A spring balancer hangs by a cast aluminium lug, 9 mm thick with a 12 mm eye, from an M8 steel bolt across a 16 mm slot. The lug has to sit in the middle of the slot and must not hang directly on the bolt or rub the painted slot walls. The pull is 160 N, with slight rocking as the rope runs. Casting thickness and paint vary, so some side play must remain. Whatever fills the gap must go in by hand, and 150 stands are built a year.

A single sleeve would fill the eye but not centre the lug, so I use two flanged bushes, one from each side. Each neck is 4 mm long, which leaves 1 mm between them inside the 9 mm lug, so they never meet before the shoulders seat. Each shoulder is 3.25 mm thick: 9 + 2 x 3.25 = 15.5 mm, and the 0.5 mm left in the slot takes up the casting and the paint.

The neck is 11.92 mm for a hand fit in the eye, and the bore is 8.2 mm for the bolt. The shoulder is 14 mm across. Pressure is low, 160 N over 8 x 8 mm, or 2.5 MPa. Brass suits the slow rocking against steel without grease, and turns quickly from bar. Both ends have a 0.5 mm chamfer.

CAD program (FreeCAD, mm):

```python
"""Hanger bush. Z = 0 is the shoulder on the balancer's lug."""

import FreeCAD as App
import Part
from FreeCAD import Vector

EDGE = 0.5  # lead-in of seats, break of edges
LUG_SLOT = 16
HANGER_HOLE = 8.2
LUG_T = 9
LUG_EYE = 12
HANGER_BUSH_D, HANGER_BUSH_NECK, HANGER_BUSH_NECK_D = 14, 4, LUG_EYE - 0.08
HANGER_PLAY = 0.5  # for the cast lug and the powder coat
HANGER_BUSH_T = (LUG_SLOT - LUG_T - HANGER_PLAY) / 2

bottom = Vector(0, 0, -HANGER_BUSH_NECK)

bush = Part.makeCylinder(HANGER_BUSH_D / 2, HANGER_BUSH_T)
neck = Part.makeCylinder(HANGER_BUSH_NECK_D / 2, HANGER_BUSH_NECK, bottom)
bush = bush.fuse(neck).removeSplitter()

rims = [
    e
    for e in bush.Edges
    if abs(e.CenterOfMass.z + HANGER_BUSH_NECK) < 1e-4
    or abs(e.CenterOfMass.z - HANGER_BUSH_T) < 1e-4
]
bush = bush.makeChamfer(EDGE, rims)

hole = Part.makeCylinder(HANGER_HOLE / 2, HANGER_BUSH_NECK + HANGER_BUSH_T + 2, bottom - Vector(0, 0, 1))
result = bush.cut(hole)
Part.show(result)
```
